We need the lens over the status lamps and infrared approach sensor on the front of a litter box. It also carries their circuit board.

Datum: the rim's outer surface, at the window's centre. The rim is 3 mm thick. It has a recess 53.5 x 31.2, 1.2 deep, and through that an opening 49.4 x 26.4, widened to 50.6 x 26.8 over the first 0.7 mm behind the recess. The board is 43 x 20, with two holes for 2.2 mm screws at x = ±18, y = 0, and its front face lies 11 mm behind the datum. A soft light hood fills part of the space between board and lens.

The lens must pass infrared and lamp light but hide the board. It goes in from the front by hand, and must stay put when a cat paws at it or someone wipes it with a wet cloth. 30,000 a year.

One moulding can be lens, board carrier and fastener, so only two screws are needed besides to hold the board. Smoked polycarbonate lets the light through, hides what is behind and is tough enough for snaps.

The lens is 53 x 30 mm and 1.5 thick, and stands 0.3 proud of the rim. Behind it a frame of 49 x 25 mm with 1.4 mm walls passes through the opening. Two posts at x = ±18 reach back to the board's plane at 11 mm; the frame stops 1 mm short, so the board sits on the posts alone.

A barb on each end wall reaches 0.7 mm out behind the rim. So close to the lens the wall would be too stiff to spring, so a slot of 16 x 1.5 mm between lens and barb frees it. The inside corners behind the lens have a radius of 0.7 mm, because polycarbonate cracks from sharp ones. In the injection mould two slides form barbs and slots together.

The model, in FreeCAD:

```python
"""Indicator window. The lens over the lamps and the infrared sensor. It carries their board and snaps into the rim."""

import math
import FreeCAD as App
import Part
from FreeCAD import Vector

WALL = 3.0
DRAFT = 0.6  # degrees on hidden walls, ribs and bosses
FAR = 400
SIDES = (-1, 1)
PILOT = {2.2: 1.8, 2.9: 2.3, 3.5: 2.8}  # holes for thread-forming screws


def both(points):
    """Points and their mirror images across x = 0."""
    return [(side * x, y) for x, y in points for side in SIDES]


WINDOW = (53, 30)
WINDOW_T = 1.5
WINDOW_BODY = (49, 25)
WINDOW_ROUND = 0.7  # behind the lens
WINDOW_SLOT = (16, 1.5)  # through each end wall, between lens and barb
LAMP_DEPTH = 11
LAMP_HOLES = both([(18, 0)])


def peg(d, z0, z1, at=(0, 0)):
    """A boss or a cored hole: d across at z0, narrowing toward z1."""
    height = abs(z1 - z0)
    return Part.makeCone(d / 2, d / 2 - height * math.tan(math.radians(DRAFT)), height, Vector(*at, z0), Vector(0, 0, z1 - z0))


def oblong(width, depth, radius, z):
    """A rectangle with round corners, as a wire."""
    x, y = width / 2 - radius, depth / 2 - radius
    centres = [Vector(x, y, z), Vector(-x, y, z), Vector(-x, -y, z), Vector(x, -y, z)]
    corners = [Part.makeCircle(radius, centre, Vector(0, 0, 1), 90 * k, 90 * k + 90) for k, centre in enumerate(centres)]
    edges = []
    for corner, following in zip(corners, corners[1:] + corners[:1]):
        edges.append(corner)
        edges.append(Part.makeLine(corner.Vertexes[-1].Point, following.Vertexes[0].Point))
    return Part.Wire(edges)


def pad(width, depth, z0, z1, radius):
    """A rib, pad or pocket: full size at z0, narrowing toward z1."""
    lean = abs(z1 - z0) * math.tan(math.radians(DRAFT))
    return Part.makeLoft([oblong(width, depth, radius, z0), oblong(width - 2 * lean, depth - 2 * lean, radius - lean, z1)], True, True)


def window_slot(side):
    """It frees an end wall from the lens, so that the wall springs with its barb."""
    length, height = WINDOW_SLOT
    x = side * (WINDOW_BODY[0] / 2 - 2.5)
    y = (length - height) / 2
    low = -WALL - 0.1
    middle, high = low + height / 2, low + height
    outline = [
        Part.LineSegment(Vector(x, -y, low), Vector(x, y, low)),
        Part.Arc(Vector(x, y, low), Vector(x, length / 2, middle), Vector(x, y, high)),
        Part.LineSegment(Vector(x, y, high), Vector(x, -y, high)),
        Part.Arc(Vector(x, -y, high), Vector(x, -length / 2, middle), Vector(x, -y, low)),
    ]
    return Part.Face(Part.Wire([curve.toShape() for curve in outline])).extrude(Vector(side * FAR, 0, 0))


def barb(side):
    edge = WINDOW_BODY[0] / 2
    points = [(edge - 0.5, -WALL - 0.1), (edge + 0.7, -WALL - 0.1), (edge + 0.7, -WALL - 0.7), (edge - 0.5, -WALL - 5)]
    corners = [Vector(side * x, -4, z) for x, z in points]
    return Part.Face(Part.makePolygon(corners + corners[:1])).extrude(Vector(0, 8, 0))


under = 0.3 - WINDOW_T
window = pad(*WINDOW, under, 0.3, radius=6)
window = window.fuse(pad(*WINDOW_BODY, under, -LAMP_DEPTH + 1, radius=4))
window = window.cut(pad(WINDOW_BODY[0] - 2.8, WINDOW_BODY[1] - 2.8, -LAMP_DEPTH, under, radius=2.8))
window = window.fuse([peg(4.6, under, -LAMP_DEPTH, at) for at in LAMP_HOLES]).removeSplitter()

roots = [e for e in window.Edges if abs(e.CenterOfMass.z - under) < 0.01]
roots = [e for e in roots if abs(e.CenterOfMass.x) < WINDOW_BODY[0] / 2 + 0.1 and abs(e.CenterOfMass.y) < WINDOW_BODY[1] / 2 + 0.1]
window = window.makeFillet(WINDOW_ROUND, roots)

window = window.cut([peg(PILOT[2.2] + 0.1, -LAMP_DEPTH, under, at) for at in LAMP_HOLES])
window = window.fuse([barb(side) for side in SIDES]).removeSplitter()
window = window.cut([window_slot(side) for side in SIDES])

result = window.removeSplitter()
Part.show(result)
```
